We need the cover for the front half of a low warehouse robot, 1,000 a year. Datum: floor, midway between the drive wheels; x forward.

It covers the body from the rear cover's edge at x = −4 to the nose at about x = 600, above the chassis rim at z = 80. Side fixing faces are 436.7 from the centreline at x = 145 and 320, z = 91. Posts end at z = 235 at (135, ±350) and (328, ±243). Faces and posts take M5 screws. A deck turns above, with its underside at z = 247. A lift frame rises through the top, reaching x = 302 and y = ±232. Electrics reach z = 225.

Leave open: a radius of 130 round the wheel axle at z = 105, up to z = 229, and straight down from the axle; z = 146 to 182 everywhere ahead of x = 398, for a laser scanner; and the right front corner up to z = 130, for switches. A liner is glued in behind the scanner's opening, from z = 133 to 195. The cover must lift off upwards. Expect knocks and dust, but no structural load.

This is a large, shallow cover with no structural load, so I form it from ABS sheet. At 1,000 a year, one forming tool suits it better than an injection mould of about 600 x 880 mm. The wall is 3 mm on average. The sheet is about 0.49 m² flat in the clamp and 0.91 m² once formed, counting the waste wall at the seam. That is 1.9 times as much, so it must start at 6 mm; 3 mm sheet would end at about 1.6 mm. The sides lean in 1.5 degrees, which is enough in a hollow tool, as the cooling sheet shrinks away from it. The shoulders are rounded, so the sheet thins less there than at sharp edges.

The top lies at z = 243, 4 mm under the deck. Screw heads would use up most of that gap, so the four top screws sit in wells 5 mm deep, whose floors rest on the posts. All eight screw holes are 7 mm, which gives M5 screws 1 mm of play each way. Over the 700 mm between the outer posts, ABS grows about 0.9 mm more than the aluminium chassis when both warm by 20 °C. This takes 0.47 mm at each hole and leaves 0.53 mm for the spread of a formed part; 6 mm holes, with 0.5 mm of play, would leave nothing. The wider holes need a 15 mm washer under each head. In the wells, a 1.2 mm washer and a button head of 2.75 mm still lie 1 mm below the top.

The hatch reaches x = 310 and y = ±240, 8 mm clear of the lift frame. The cover starts at x = 4, which leaves an open seam of 8 mm to the rear cover. Dust can fall in through both gaps, so what lies below must bear it. The wheel openings run straight down below the axle so that the cover lifts off. The scanner's slot cuts right across the nose, so the band below it hangs from the side walls alone until the slot's liner is glued in. On the right it hangs by a strip only 15.5 mm high, above the switch opening.

The switch opening is cut square through the corner's wall, so its edges keep the wall's full thickness. If it were cut parallel to the corner's face, 6 mm deep, its rear edge would run out to a feather that knocks would chip.

The model, in FreeCAD:

```python
"""Front shell."""

import FreeCAD as App
import Part
from FreeCAD import Vector
from math import atan2, cos, hypot, pi, radians, sin, sqrt, tan

SIDES = (1, -1)  # left, right
UP = Vector(0, 0, 1)
AHEAD = Vector(1, 0, 0)
LENGTH, WIDTH, DRAFT = 1200, 880, 1.5
SIDE_X, CORNER_ANGLE, END_R, SIDE_BLEND, END_BLEND = 405, 39, 1500, 60, 70
RIM_Z = 80
SHOULDER_Z = 206
TOP_Z = 243
SHOULDER_R = 14
SHOULDERS = ((0, 12), (36, 20), (50, 30))  # slope and upper radius at side, corner and end
WALL = 3
SEAM = 8
BROW_WIDTH, BROW_Z, BROW_SLOPE = 250, 222, 20
SLOT_Z = 164
SLOT_HEIGHT = 36
SLOT_SIDE_X = 398
PANEL_FROM = 6  # the switch opening, along the corner
PANEL_TO = 208
PANEL_HEIGHT = 50.5
PANEL_DEPTH = 18
PANEL_CORNER = 4
ARCH_R = 130
ARCH_GAP = 0.5
SHELL_SCREW_XS = (145, 320)
SHELL_SCREW_Z = 91
SHELL_HOLE = 7  # M5 with room for the ABS to grow; a 15 mm washer under each head
ARCH_TOP_Z = 229
WELL_R, WELL_DEPTH = 10, 5  # the top screws lie sunk under the turning deck
PIECE = 16  # of the wall, taken out to cut a hole that the kernel misses in the whole wall
HATCH_FROM, HATCH_TO, HATCH_WIDTH, HATCH_R = -270, 310, 480, 60  # opening for the lift
WHEEL_R = 105
DECK_Z = 247
TOP_POSTS = ((135, 350), (328, 243))


def lean(z):
    """How far the drafted wall stands in at height z."""
    return (z - RIM_Z) * tan(radians(DRAFT))


def on_side(x, side, z):
    """A point on a side wall, and the way out of the wall there."""
    return Vector(x, side * (WIDTH / 2 - lean(z)), z), Vector(0, side, tan(radians(DRAFT))).normalize()


TOP_SCREWS = [(Vector(x, s * y, TOP_Z - WELL_DEPTH), UP) for x, y in TOP_POSTS for s in SIDES]
SIDE_SCREWS = [on_side(x, s, SHELL_SCREW_Z) for x in SHELL_SCREW_XS for s in SIDES]


def hole_tool(point, out):
    return Part.makeCylinder(SHELL_HOLE / 2, WALL + 1.5, point + out * 0.5, out * -1)


def rounded_box(length, width, height, r):
    """A box on the XY plane, centred on Z, with its upright edges rounded."""
    box = Part.makeBox(length, width, height, Vector(-length / 2, -width / 2, 0))
    return box.makeFillet(r, [e for e in box.Edges if abs(e.Length - height) < 0.01])


def plan(z, inset, shoulders=None):
    """The body's outline at height z; shoulders gives side, corner and end insets of their own."""
    side, corner, end = shoulders or (inset,) * 3
    s, c = sin(radians(CORNER_ANGLE)), cos(radians(CORNER_ANGLE))
    half, centre = WIDTH / 2 - side, LENGTH / 2 - END_R
    facet = SIDE_X * s + WIDTH / 2 * c - corner
    end_r, side_r = END_BLEND - inset, SIDE_BLEND - inset

    # centres of the two blends of a corner
    out = facet - centre * s - end_r
    run = sqrt((END_R - end - end_r) ** 2 - out ** 2)
    end_x, end_y = centre + out * s + run * c, out * c - run * s
    side_x, side_y = (facet - side_r - (half - side_r) * c) / s, half - side_r

    bow_angle, facet_angle = atan2(end_y, end_x - centre), radians(90 - CORNER_ANGLE)
    points = []
    for x, y, r, a, b in ((end_x, end_y, end_r, bow_angle, facet_angle), (side_x, side_y, side_r, facet_angle, pi / 2)):
        points += [(x + r * cos(t), y + r * sin(t)) for t in (a, (a + b) / 2, b)]

    edges = []
    for k in SIDES:
        first = [Vector(k * x, k * y, z) for x, y in points]
        second = [Vector(-k * x, k * y, z) for x, y in reversed(points)]
        bow_end = Vector(-k * points[0][0], -k * points[0][1], z)
        edges += [
            Part.Arc(*first[:3]),
            Part.LineSegment(first[2], first[3]),
            Part.Arc(*first[3:]),
            Part.LineSegment(first[5], second[0]),
            Part.Arc(*second[:3]),
            Part.LineSegment(second[2], second[3]),
            Part.Arc(*second[3:]),
            Part.Arc(second[5], Vector(-k * (LENGTH / 2 - end), 0, z), bow_end),
        ]
    return Part.Wire([e.toShape() for e in edges])


def shoulder(z, slope, top_r, inset):
    """How far the shoulder stands in at z: a round, a slope, and a round into the top."""
    t, low, high = radians(slope), SHOULDER_R - inset, top_r - inset
    z0, z1 = SHOULDER_Z + low * sin(t), TOP_Z - top_r + high * sin(t)
    step = SHOULDER_R - sqrt(low ** 2 - (min(z, z0) - SHOULDER_Z) ** 2) + (min(max(z, z0), z1) - z0) * tan(t)
    return lean(z) + step + high * cos(t) - sqrt(max(high ** 2 - (max(z, z1) - TOP_Z + top_r) ** 2, 0))


def brow(inset):
    """The raised lip over the scanner."""
    r, t = END_R - lean(SHOULDER_Z) - 0.6 - inset, radians(BROW_SLOPE)
    top, foot, run = BROW_Z - inset * (1 - sin(t)) / cos(t), SHOULDER_Z - 6, 36

    # half section, with its front top corner rounded
    back_foot, front_foot = Vector(r - run, 0, foot), Vector(r, 0, foot)
    tip, back_top = Vector(r - 1, 0, top), Vector(r - run, 0, top + (run - 1) * tan(t))
    down, back = (front_foot - tip).normalize(), (back_top - tip).normalize()
    inward = (down + back).normalize()
    angle, tip_r = down.getAngle(inward), 6 - inset
    start, end = tip + down * (tip_r / tan(angle)), tip + back * (tip_r / tan(angle))
    middle = tip + inward * (tip_r / sin(angle) - tip_r)
    section = Part.Face(Part.Wire([e.toShape() for e in (
        Part.LineSegment(back_foot, front_foot),
        Part.LineSegment(front_foot, start),
        Part.Arc(start, middle, end),
        Part.LineSegment(end, back_top),
        Part.LineSegment(back_top, back_foot),
    )]))
    lip = section.rotated(Vector(0, 0, 0), UP, -10).revolve(Vector(0, 0, 0), UP, 20)

    half = BROW_WIDTH / 2 + 20 - sqrt(2) * inset
    corners = [(-half, foot), (half, foot), (half - 50, foot + 50), (50 - half, foot + 50), (-half, foot)]
    trapezoid = Part.Face(Part.makePolygon([Vector(0, y, z) for y, z in corners]))
    lip = lip.common(trapezoid.extrude(AHEAD * END_R)).Solids[0]

    ends = []
    for e in lip.Edges:
        p = e.CenterOfMass
        if abs(p.y) > BROW_WIDTH / 4 and p.z > foot + 1 and hypot(p.x, p.y) > r - run + 1:
            ends.append(e)
    return lip.makeFillet(5 - inset, ends).translated(Vector(LENGTH / 2 - END_R, 0, 0))


def skin(inset=0, foot=RIM_Z):
    """The shells' outer body, or with inset the room inside them."""
    steps = (0, 0.07, 0.14, 0.21, 0.28, 0.38, 0.5, 0.62, 0.72, 0.81, 0.88, 0.94, 0.975, 0.994, 1)
    levels = [SHOULDER_Z + (TOP_Z - inset - SHOULDER_Z) * f for f in steps]
    rows = [plan(z, inset + lean(SHOULDER_Z), [shoulder(z, *form, inset) for form in SHOULDERS]) for z in levels]
    well = WELL_R + inset * tan(pi / 8)
    body = Part.makeLoft([plan(foot, lean(foot) + inset), rows[0]], True, True)
    body = body.fuse(Part.makeLoft(rows, True, False, False, 8))
    body = body.fuse(brow(inset))
    for point, out in TOP_SCREWS:
        body = body.cut(Part.makeCone(well, well + 2 * WELL_DEPTH, 2 * WELL_DEPTH, point - out * inset))
    return body


def arch():
    """Room for the wheels, straight below the axle, so that the shells lift off."""
    r, top = ARCH_R + ARCH_GAP, ARCH_TOP_Z + ARCH_GAP
    flat, slant = sqrt(r ** 2 - (top - WHEEL_R) ** 2), r * sqrt(0.5)

    def at(x, z):
        return Vector(x, -WIDTH, z)

    outline = Part.Wire([e.toShape() for e in (
        Part.LineSegment(at(-r, 0), at(r, 0)),
        Part.LineSegment(at(r, 0), at(r, WHEEL_R)),
        Part.Arc(at(r, WHEEL_R), at(slant, WHEEL_R + slant), at(flat, top)),
        Part.LineSegment(at(flat, top), at(-flat, top)),
        Part.Arc(at(-flat, top), at(-slant, WHEEL_R + slant), at(-r, WHEEL_R)),
        Part.LineSegment(at(-r, WHEEL_R), at(-r, 0)),
    )])
    return Part.Face(outline).extrude(Vector(0, 2 * WIDTH, 0))


def panel_notch():
    """The switch opening, in the right front corner."""
    s, c = sin(radians(CORNER_ANGLE)), cos(radians(CORNER_ANGLE))
    along = (PANEL_FROM + PANEL_TO) / 2
    notch = rounded_box(PANEL_TO - PANEL_FROM, 2 * PANEL_HEIGHT, 2 * PANEL_DEPTH, PANEL_CORNER)
    notch.translate(Vector(0, 0, -PANEL_DEPTH))
    place = App.Placement(
        Vector(SIDE_X + along * c, along * s - WIDTH / 2, RIM_Z),
        App.Rotation(UP, CORNER_ANGLE) * App.Rotation(AHEAD, 90),
    )
    return notch.transformed(place.toMatrix())


shell = skin().cut(skin(WALL, RIM_Z - 1))
hatch = rounded_box(HATCH_TO - HATCH_FROM, HATCH_WIDTH, DECK_Z, HATCH_R)
shell = shell.cut(hatch.translated(Vector((HATCH_FROM + HATCH_TO) / 2, 0, 0)))
shell = shell.cut(arch())

# the rear half, up to the seam
shell = shell.cut(Part.makeBox(LENGTH, 2 * WIDTH, 2 * DECK_Z, Vector(SEAM / 2 - LENGTH, -WIDTH, 0)))

shell = shell.cut(Part.makeBox(LENGTH, LENGTH, SLOT_HEIGHT, Vector(SLOT_SIDE_X, -LENGTH / 2, SLOT_Z - SLOT_HEIGHT / 2)))
shell = shell.cut(panel_notch())  # square through the wall, so that no edge runs out to a feather

for screw in SIDE_SCREWS[1:] + TOP_SCREWS:
    shell = shell.cut(hole_tool(*screw))

# The last hole, on the left at x = 145, is cut in a piece of the wall
block = Part.makeBox(PIECE, PIECE, PIECE, SIDE_SCREWS[0][0] - Vector(PIECE / 2, PIECE / 2, PIECE / 2))
piece = shell.common(block).cut(hole_tool(*SIDE_SCREWS[0]))
shell = shell.cut(block).fuse(piece).removeSplitter()

result = shell
Part.show(result)
```
